Design the plate, 1,500 a year, that holds the stepper motor of a ball screw stage in line with its screw. Positions are from the screw axis; the inner face is the one against the base.

- Base end: 42 mm wide, from 19 to 43 mm below the axis. It has two M5 threads, 28 mm apart and 34.5 mm below the axis, and two 3 mm pins, 36 mm apart and 40 mm below, standing out 3 mm.
- The customer's mounting surface lies 43 mm below the axis and mustn't be touched.
- Motor: NEMA 23, 57 mm square, 0.7 kg, 1.2 N m. Pilot 38.1 × 1.6 mm; four M4 × 14 screws on a 47.14 mm square through a 5 mm flange.
- Its 21 mm shaft must end 13 mm beyond the inner face, inside a rigid coupling, so motor and screw must line up closely.
- Also wanted: the 31 mm hole square of NEMA 17, for M3.
- No screw thrust reaches this plate.
- It must come off and go back without being set.

A 21 mm shaft that ends 13 mm beyond the inner face fixes the thickness at 8 mm. The outline follows the motor, 57 mm wide with 4 mm corners, and stops 0.4 mm above the mounting surface.

With a rigid coupling, what matters is that the pilot and the pins agree. The plate is therefore milled from 12 mm 6061-T6 bar, with the motor face, the 38.1 mm recess and the two 3.02 mm pin holes cut in one set-up. The pin holes go right through, so they can be reached from the motor side. The recess is 2.5 mm deep, so the 1.6 mm pilot never bottoms.

The motor's M4 threads use the full 8 mm, and the screw tips stand 1 mm out, just beside the base. The M5 heads sink into 5.2 mm counterbores. A 23 mm bore passes the shaft. The NEMA 17 square has 3.4 mm holes, counterbored from the inner face.

The part in FreeCAD (millimetres):

```python
"""Motor plate."""

import FreeCAD as App
import Part
from FreeCAD import Vector

AXIS_H = 43
EDGE = 0.3  # edge break and chamfer of holes
PORT_SPAN = 28
PORT_Z = 8.5
PLATE_T = 8
PLATE_HOLE = 5.5
PLATE_CBORE = 9
PLATE_CBORE_DEPTH = 5.2
PLATE_LIFT = 0.4  # the plate ends this far above the mounting surface
DOWEL_SPAN = 36
DOWEL_Z = 3
DOWEL_SLIP = 3.02
MOTOR_PLATE_R, MOTOR_PLATE_BORE = 4, 23
NEMA23_W, NEMA23_HOLES, NEMA23_PILOT = 57, 47.14, 38.1
RECESS_DEPTH = 2.5  # for the NEMA 23 pilot
NEMA17_HOLES, NEMA17_HOLE, NEMA17_CBORE, NEMA17_CBORE_DEPTH = 31, 3.4, 6, 3.5
MOTOR_THREAD = 4


def pair(span, y=0):
    return [(-span / 2, y), (span / 2, y)]


def square(side):
    return pair(side, -side / 2) + pair(side, side / 2)


def hole(*steps, mouth=EDGE):
    """What drills take out below z = 0: steps of (diameter, depth) and a chamfered mouth."""
    first, _ = steps[0]
    cut, top = Part.makeCone(first / 2, first / 2 + mouth, mouth, Vector(0, 0, -mouth)), mouth
    for d, end in steps:
        cut = cut.fuse(Part.makeCylinder(d / 2, end - top, Vector(0, 0, -end)))
        top = end
    return cut


def placed(tool, face, points):
    """Copies of the tool at the points of a face."""
    return [
        tool.transformed((face * App.Placement(Vector(x, y, 0), App.Rotation())).toMatrix())
        for x, y in points
    ]


INNER_FACE = App.Placement(Vector(0, 0, PLATE_T), App.Rotation())
OUTER_FACE = App.Placement(Vector(0, 0, 0), App.Rotation(Vector(0, 1, 0), 180))
PLATE_SCREWS, PLATE_DOWELS = pair(PORT_SPAN, PORT_Z - AXIS_H), pair(DOWEL_SPAN, DOWEL_Z - AXIS_H)
PLATE_FOOT = Vector(-NEMA23_W / 2, PLATE_LIFT - AXIS_H, 0)


def plate_blank():
    """The outline as a plate with broken edges, and the counterbored holes for the screws into the base."""
    plate = Part.makeBox(NEMA23_W, AXIS_H + NEMA23_W / 2 - PLATE_LIFT, PLATE_T, PLATE_FOOT)
    corners = [e for e in plate.Edges if abs(e.CenterOfMass.z - PLATE_T / 2) < 1]
    plate = plate.makeFillet(MOTOR_PLATE_R, corners)
    rims = [e for e in plate.Edges if abs(e.CenterOfMass.z - PLATE_T / 2) > 1]
    plate = plate.makeChamfer(EDGE, rims)
    screw_hole = hole((PLATE_CBORE, PLATE_CBORE_DEPTH), (PLATE_HOLE, PLATE_T))
    return plate.cut(placed(screw_hole, OUTER_FACE, PLATE_SCREWS))


plate = plate_blank()
plate = plate.cut(placed(hole((NEMA23_PILOT, RECESS_DEPTH)), OUTER_FACE, [(0, 0)]))
motor_hole = hole((MOTOR_THREAD, PLATE_T / 2))
for face in (OUTER_FACE, INNER_FACE):
    plate = plate.cut(placed(motor_hole, face, square(NEMA23_HOLES)))
plate = plate.cut(placed(hole((MOTOR_PLATE_BORE, PLATE_T)), INNER_FACE, [(0, 0)]))
plate = plate.cut(placed(hole((DOWEL_SLIP, PLATE_T)), INNER_FACE, PLATE_DOWELS))
# the NEMA 17 hole square, unused with this motor
nema17_hole = hole((NEMA17_CBORE, NEMA17_CBORE_DEPTH), (NEMA17_HOLE, PLATE_T))
plate = plate.cut(placed(nema17_hole, INNER_FACE, square(NEMA17_HOLES)))

result = plate
Part.show(result)
```
